This plate is the ceiling of a scanner slot at the rear of a hospital robot. Positions are from the robot's centre: x across, y to the rear.

- Underside 86 mm above the floor. It starts at y 300, against a steel floor flange 110 mm wide.
- Hood inside: 626 mm wide, rear face at y 410.5, corner radius 43.
- Steel frame walls stand on it at x ±171 to ±175, y 340 to 358.
- Hood columns at (±284, 381.5), M6 screws from below.
- Safety scanner at (0, 353): 86 mm head passes through; M5 screws on 92 × 60.
- Skirt posts: M4 screws at (±283, 317) and (±283, 333).
- Lamp boards at (±218, 380): fixings 86 apart, lamps over 54 mm shining down.
- Castor heads at (±203, 300), 78 mm across x and 66 mm along y, dip to this level as the suspension moves.
- A plug 13 mm wide passes at (−275, 351).
- Cable looms run along x over the plate, and are tied down at (−130, 364) and (±110, 394).
- Someone leaning on the hood puts 250 N on each column.
- 50 a year.

Nearly everything here is a hole in one plane, so the part is a flat laser-cut plate. S235 welds to the walls and the floor flange, and takes threads for the scanner and posts directly.

The thickness follows from the columns, which stand far outside the walls. The castor notches reach y 340, and the lamp slots take 16 mm more, so only about 53 mm of width is left beside each slot. There 250 N acts on a 93 mm lever: 23,300 N·mm on 221 mm³ is 105 MPa with 5 mm plate. At 3 mm it would be over 290 MPa and yield. Five millimetres also gives the M5 screws a full diameter of thread.

The outline stays 1.5 mm inside the hood. The scanner hole is 88 mm and the plug hole 14 mm. The lamp slots are 70 × 16 mm, and the boards stand on pressed-in standoffs. Pairs of small slots take cable ties, so the looms need no clips on the plate.

The model, in build123d:

```python
"""Rear sill plate."""

from collections import namedtuple
from functools import cache
from build123d import *

SIDES = (-1, 1)  # left and right, or front and rear
CORNERS = [(sx, sy) for sy in SIDES for sx in SIDES]
CLEARANCE = {3: 3.4, 4: 4.5, 5: 5.5, 6: 6.6, 8: 9, 10: 11}
STANDOFF_D = 4.2
WIDTH, LENGTH, CORNER_R = 630, 825, 45
CORNER_X, CORNER_Y = WIDTH / 2 - CORNER_R, LENGTH / 2 - CORNER_R
BODY_BOTTOM = 86
EDGE_LEAD_AT = (-275, 351)
EDGE_PLUG_HOLE = 14
SLOT_POST_AT = (250, -342)
SLOT_POST_TURN = 30
SLOT_POST_PITCH = 16
REAR_POST_AT = (283, 325)
SHELL_T = 2
COLUMN_OFFSET = 14
GUARD_BODY = (107, 103, 36)
GUARD_HOLES = (92, 60)
GUARD_X = 56
GUARD_REAR_Y = 353
GUARD_SILL_HOLE = 88
SILL_T = 5
PLATE_T = 8
SILL_Z = BODY_BOTTOM + SILL_T
TAIL_END = 300
SILL_NOTCH_W = 100
REAR_ARCH_Y = 340
ROCKER_X = 203
Castor = namedtuple("Castor", "y height d width race plate holes sweep")
FRONT_CASTOR = Castor(y=-235, height=121, d=100, width=32, race=64, plate=(100, 80), holes=(80, 60), sweep=85)
REAR_CASTOR = Castor(y=300, height=102, d=75, width=24, race=52, plate=(78, 66), holes=(60, 46), sweep=74)
CORNER_BOARD_AT = (218, -380)
CORNER_BOARD_PITCH = 86
LAMP_XS = (-27, -9, 9, 27)
REAR_TIES = [(-130, 364, 0)]
LINK_TIES = [(x, -394, 0) for x in (-110, 0, 110)]


def grid(dx, dy, x=0, y=0):
    return [(x + sx * dx / 2, y + sy * dy / 2) for sx, sy in CORNERS]


def pair(pitch):
    return [(s * pitch / 2, 0) for s in SIDES]


def spread(places, points, z=0):
    """A pattern of points, repeated at each place."""
    return [place * Pos(x, y, z) for place in places for x, y in points]


def plan(places):
    return [(place.position.X, place.position.Y) for place in places]


def standing(points, z):
    return [Pos(x, y, z) for x, y in points]


def castor_points(castor):
    return [(s * ROCKER_X, castor.y) for s in SIDES]


GUARD_PLACES = [*standing([(s * GUARD_X, FRONT_CASTOR.y) for s in SIDES], FRONT_CASTOR.height - PLATE_T), Pos(0, GUARD_REAR_Y, SILL_Z + GUARD_BODY[2]) * Rot(0, 0, 180)]
REAR_GUARD_POINTS = grid(*GUARD_HOLES, 0, GUARD_REAR_Y)
COLUMN_POINTS = grid(2 * (CORNER_X + COLUMN_OFFSET), 2 * (CORNER_Y + COLUMN_OFFSET))
SLOT_POST_PLACES = [Pos(s * SLOT_POST_AT[0], SLOT_POST_AT[1]) * Rot(0, 0, s * SLOT_POST_TURN) for s in SIDES]
SLOT_POST_PLACES += [Pos(s * REAR_POST_AT[0], REAR_POST_AT[1]) * Rot(0, 0, 90) for s in SIDES]
SLOT_POST_POINTS = plan(spread(SLOT_POST_PLACES, pair(SLOT_POST_PITCH)))
CORNER_BOARD_PLACES = [Pos(s * CORNER_BOARD_AT[0], CORNER_BOARD_AT[1]) * Rot(0, 0, 90 - 90 * s) for s in SIDES]
CORNER_BOARD_POINTS = plan(spread(CORNER_BOARD_PLACES, pair(CORNER_BOARD_PITCH)))


def drill(places, d, depth=None):
    with Locations(*places):
        Hole(d / 2, depth)


def cut_tie_bridges(ties):
    """Two slots for a cable tie, one on each side of the cable."""
    with Locations(*spread([Pos(x, y) * Rot(0, 0, angle + 90) for x, y, angle in ties], pair(12))):
        Box(6, 8, 20, mode=Mode.SUBTRACT)


def sill_blank(inner_y):
    """The ceiling of the scanner slot at one end. It carries a scanner, the lamps, two columns and the skirt."""
    inset = SHELL_T + 1.5
    with BuildPart() as sill:
        with BuildSketch():
            RectangleRounded(WIDTH - 2 * inset, LENGTH - 2 * inset, CORNER_R - inset)
            with Locations((0, -inner_y)):
                Rectangle(WIDTH, LENGTH, align=(Align.CENTER, Align.MAX), mode=Mode.INTERSECT)
            with Locations(*CORNER_BOARD_PLACES):
                SlotOverall(LAMP_XS[-1] - LAMP_XS[0] + 16, 16, mode=Mode.SUBTRACT)
        extrude(amount=SILL_T)
        drill(COLUMN_POINTS[:2], CLEARANCE[6])
        drill(CORNER_BOARD_POINTS, STANDOFF_D)
    return sill.part


@cache
def make_rear_sill_plate():
    """The rear castors' heads swing in its notches."""
    with BuildPart() as sill:
        add(sill_blank(TAIL_END), rotation=(0, 0, 180))
        with BuildSketch():
            with Locations(*castor_points(REAR_CASTOR)):
                RectangleRounded(SILL_NOTCH_W, 2 * (REAR_ARCH_Y - REAR_CASTOR.y), 10)
        extrude(amount=SILL_T, mode=Mode.SUBTRACT)
        drill(SLOT_POST_POINTS[4:], 4)
        drill(plan(GUARD_PLACES[2:]), GUARD_SILL_HOLE)
        drill(REAR_GUARD_POINTS, 5)
        drill([EDGE_LEAD_AT], EDGE_PLUG_HOLE)
        cut_tie_bridges(REAR_TIES + [(x, -y, angle) for x, y, angle in LINK_TIES if x])
    return sill.part


result = make_rear_sill_plate()
```
